Two gear trains in a robot's wrist each pass their drive over a gap of 300 mm between shafts, and this gear bridges it. At both ends stands a gear of module 3 with 40 teeth, 20° pressure angle and 18 mm face; this one turns midway, on a sealed 6204 ball bearing (20 × 47 × 14) on a fixed pin. From the boss that the pin stands in, the neighbours' teeth run from 8 to 26 mm, the bearing from 10 to 24 mm, and a cover closes the room at 40 mm. The pin's collar below the bearing is 27 mm across. Teeth carry up to 1.8 kN in one train and run at 19 m/s in the other, in oil and in both directions. The shop cannot grind teeth. 400 a year.

The centres settle the size: half of 300 mm is 150, less the neighbour's 60 mm pitch radius leaves 90, so 60 teeth of module 3.

Hardened teeth warp in the quench and would need grinding. I use 42CrMo4 bought tempered and finish it on the hob. At 1.8 kN the flanks see about 560 MPa before any allowance for dynamic load, and the tooth roots about 80 MPa, reversed at every turn. Wear at 19 m/s remains to be tested.

The face is 18 mm, level with the neighbours. The bearing's outer ring is pressed into a ground seat of 46.985 mm, against a 2 mm lip with a 41 mm hole. The lip locates the bearing and still clears the pin's collar. Both meshes push the same way, so the bearing takes twice the tooth load, 3.6 kN at peak. The blank is a plain disc, turned from bar; at this size a web would save little and cost another cut.

The model, in CadQuery:

```python
"""Idler gear. z = 0 is the face with the lip, 8 above the pin's boss; z points to the cover."""

import math
import cadquery as cq

N7 = 0.015
LEAD = 0.8  # lead-in chamfers
LIP_LEAD = 0.5
GEAR_M = 3
GEAR_W = 18
BACKLASH = 0.08
IDLER_Z = 60


def polar(r, angle):
    return r * math.cos(math.radians(angle)), r * math.sin(math.radians(angle))


def turned(*profile):
    """A revolve about Z through (diameter, z)."""
    return (
        cq.Workplane("XZ")
        .polyline([(d / 2, z) for d, z in profile])
        .close()
        .revolve(360, (0, 0, 0), (0, 1, 0))
    )


def flank(module, teeth, radii, backlash):
    """Half the angle of an involute tooth at each radius, in radians."""
    pitch = module * teeth / 2
    base = pitch * math.cos(math.radians(20))
    involute = lambda r: math.tan(a := math.acos(min(base / r, 1))) - a
    return [(math.pi * module / 2 - backlash) / 2 / pitch + involute(pitch) - involute(r) for r in radii]


def cut_teeth(blank, module, teeth, width, backlash=BACKLASH):
    """Involute teeth on a turned blank; a tooth stands on +x."""
    pitch = module * teeth / 2
    radii = [pitch - 1.25 * module, pitch - 0.2 * module, pitch + module + 0.2]
    half = [math.degrees(a) for a in flank(module, teeth, radii, backlash)]
    near, far = [[polar(r, a + way * h) for r, h in zip(radii, half)] for a, way in ((0, 1), (360 / teeth, -1))]
    gap = (
        cq.Workplane("XY")
        .moveTo(*near[0])
        .threePointArc(near[1], near[2])
        .lineTo(*far[2])
        .threePointArc(far[1], far[0])
        .close()
        .extrude(width)
        .val()
    )
    gaps = [gap.rotate(cq.Vector(0, 0, 0), cq.Vector(0, 0, 1), 360 / teeth * k) for k in range(teeth)]
    return blank.cut(cq.Workplane("XY").newObject(gaps))


def tip_d(teeth, module=GEAR_M):
    return module * (teeth + 2)


tip = tip_d(IDLER_Z)
lip = 41
seat = 47 - N7

blank = turned(
    (tip - 2 * LEAD, 0),
    (tip, LEAD),
    (tip, GEAR_W - LEAD),
    (tip - 2 * LEAD, GEAR_W),
    (seat + 2 * LEAD, GEAR_W),
    (seat, GEAR_W - LEAD),
    (seat, 2),
    (lip + 2 * LIP_LEAD, 2),
    (lip, 2 - LIP_LEAD),
    (lip, LIP_LEAD),
    (lip + 2 * LIP_LEAD, 0),
)

result = cut_teeth(blank, GEAR_M, IDLER_Z, GEAR_W)
```
